Design the fixed half of a drone arm's folding hinge. Origin: on the arm's axis beside the pivot; x outward, z up.

- Arm tube, 30 mm, ends at x = -13, with a 1 mm liner flange beyond it. Glue holds it, with four M3 pegs at x = -44 and four at x = -24, from above, below and both sides.
- Pivot: vertical at (0, 22). The moving half's lug has a 7 mm radius and is 21.9 mm high over its bushes, whose flanges are 11 mm across and 1 mm thick. Its block, 38 high, turns in a 15 mm wide throat between y = 0 and 15.
- Moving half fills y > 0 out to x = 25. Together you form a cone, 37.6 mm at x = 9 and 36.4 at x = 25, for a lock collar.
- A clip, 22 high with its spring, swivels at (-6, -24.5).
- Both pivots use shoulder screws 5 x 32, thread M4 x 6.
- A cable plug, 15.6 x 8.3, passes along the axis.

The rotor lifts 120 N at x = 362. Rain and grit. 600 a year.

Thrust gives 43 N m at the pivot, across the pin, so the ears and the cone must be stiff and run true to the tube's seat. That points to 7075-T6 with sleeve and cone turned. A disc left between them is milled into the band and ears.

The sleeve is 36 mm outside, bored 30.1 for 40 mm, with a 24 mm bore beyond that passes the plug and leaves a shoulder for the liner. Ears are 8 mm thick with a 22 mm gap, which gives the lug 0.1 mm of play. The corners at the back of the gap are milled to a 2.5 mm radius and end 0.2 mm behind the rims of the bushes' flanges; at 3.2 mm they would reach 0.5 mm under the rims and leave only 0.02 mm of play. The shoulder screws start at the top face and reach 2 mm into the lower ear, so no thread lies in shear.

Beyond the band only the half at y < 0 continues, as a tongue to x = 25. Its flat face on the arm's axis is the stop for the open arm, and its outside is half of the cone that the collar clamps.

The part in FreeCAD (millimetres):

```python
"""Hinge fork."""

import math

import FreeCAD as App
import Part
from FreeCAD import Vector

TUBE_BORE = 30.1
LEAD_IN = 0.5
PIVOT_Y = 22
HINGE_H, HINGE_GAP, HINGE_BORE = 38, 22, 24
FORK_START, FORK_SLEEVE_D, FORK_SEAT, BAND_START, BAND_END = -52, 36, -12, -14, 7
EAR_R = 7
LAP_END = 25
THROAT_R = (PIVOT_Y - EAR_R) / 2
GAP_START, GAP_CORNER = -8.2, 2.5  # the corners end behind the flanges of the lug's bushes
CONE_START, CONE_D, CONE_END_D = 9, 37.6, 36.4  # the taper that the collar wedges over
PEGS_X = (-44, -24)
PIVOT_D = 5
PIVOT_L = 32
PIVOT_THREAD = 4
CLIP_AT = (-6, -24.5)
CLIP_EAR_R = 6
X, Y, Z = Vector(1, 0, 0), Vector(0, 1, 0), Vector(0, 0, 1)


def leave_circle(inside, outside, center, radius):
    """Where the line from a point inside a circle to one outside crosses it."""
    direction = (outside - inside).normalize()
    offset = inside - center
    along = offset.dot(direction)
    return inside + direction * (math.sqrt(along**2 - offset.dot(offset) + radius**2) - along)


def fork_plan():
    """The band from above: the pivot's ear, the throat that takes the knuckle, and the clip's ear."""
    half, (clip_x, clip_y) = HINGE_H / 2, CLIP_AT
    pivot, clip = Vector(0, PIVOT_Y, 0), Vector(clip_x, clip_y, 0)
    low_back = Vector(BAND_START, -half - 4, 0)
    low_front = Vector(BAND_END, clip_y, 0)
    high_back = Vector(BAND_START, half, 0)
    lap = Vector(BAND_END, 0, 0)
    throat_low, throat_high = Vector(0, 0, 0), Vector(0, 2 * THROAT_R, 0)
    clip_back = leave_circle(Vector(clip_x - CLIP_EAR_R + 0.4, clip_y - 2, 0), low_back, clip, CLIP_EAR_R)
    clip_front = leave_circle(Vector(clip_x + 2.8, clip_y - CLIP_EAR_R + 0.7, 0), low_front, clip, CLIP_EAR_R)
    ear_back = leave_circle(Vector(-4.9, PIVOT_Y + 4.9, 0), high_back, pivot, EAR_R)
    curves = [
        Part.LineSegment(low_back, clip_back),
        Part.Arc(clip_back, clip - Y * CLIP_EAR_R, clip_front),
        Part.LineSegment(clip_front, low_front),
        Part.LineSegment(low_front, lap),
        Part.LineSegment(lap, throat_low),
        Part.Arc(throat_low, Vector(-THROAT_R, THROAT_R, 0), throat_high),
        Part.Arc(throat_high, pivot + X * EAR_R, ear_back),
        Part.LineSegment(ear_back, high_back),
        Part.LineSegment(high_back, low_back),
    ]
    return Part.Face(Part.Wire([c.toShape() for c in curves]))


# the tongue: half of the lock's cone
tongue = Part.Face(Part.makePolygon([
    Vector(BAND_END, 0, 0),
    Vector(LAP_END, 0, 0),
    Vector(LAP_END, 0, CONE_END_D / 2),
    Vector(CONE_START, 0, CONE_D / 2),
    Vector(BAND_END, 0, CONE_D / 2),
    Vector(BAND_END, 0, 0),
])).revolve(Vector(0, 0, 0), X, 180)

band = fork_plan()
band.translate(Vector(0, 0, -HINGE_H / 2))
band = band.extrude(Vector(0, 0, HINGE_H))

start = Vector(FORK_START, 0, 0)
sleeve = Part.makeCylinder(FORK_SLEEVE_D / 2, BAND_START - FORK_START, start, X)
fork = band.multiFuse([tongue, sleeve]).removeSplitter()
fork = fork.cut(Part.makeCylinder(TUBE_BORE / 2, FORK_SEAT - FORK_START, start, X))
fork = fork.cut(Part.makeCylinder(HINGE_BORE / 2, LAP_END - FORK_START, start, X)).removeSplitter()
fork = fork.makeChamfer(LEAD_IN, [e for e in fork.Edges if abs(e.CenterOfMass.x - FORK_START) < 0.01])

# gap for the knuckle
gap = Part.makeBox(HINGE_H, HINGE_H, HINGE_GAP, Vector(GAP_START, THROAT_R, -HINGE_GAP / 2))
gap = gap.makeFillet(GAP_CORNER, [
    e for e in gap.Edges
    if abs(e.CenterOfMass.x - GAP_START) < 0.01 and abs(e.CenterOfMass.y - THROAT_R - HINGE_H / 2) < 0.01
    and abs(e.CenterOfMass.z) > 0.01
])
fork = fork.cut(gap)

# gap for the clip
fork = fork.cut(Part.makeBox(HINGE_H, HINGE_H, HINGE_GAP, Vector(-HINGE_H / 2, -HINGE_H * 1.5, -HINGE_GAP / 2)))

# shoulder screws: reamed above, seated and tapped below
for x, y in ((0, PIVOT_Y), CLIP_AT):
    seat = Vector(x, y, HINGE_H / 2 - PIVOT_L)
    fork = fork.cut(Part.makeCylinder(PIVOT_D / 2 + 0.015, HINGE_H, seat, Z))
    fork = fork.cut(Part.makeCylinder(PIVOT_THREAD / 2, HINGE_H, seat, -Z))

for x in PEGS_X:
    for axis in (Y, Z):
        fork = fork.cut(Part.makeCylinder(1.5, 2 * HINGE_H, Vector(x, 0, 0) - axis * HINGE_H, axis))

result = fork.removeSplitter()
Part.show(result)
```
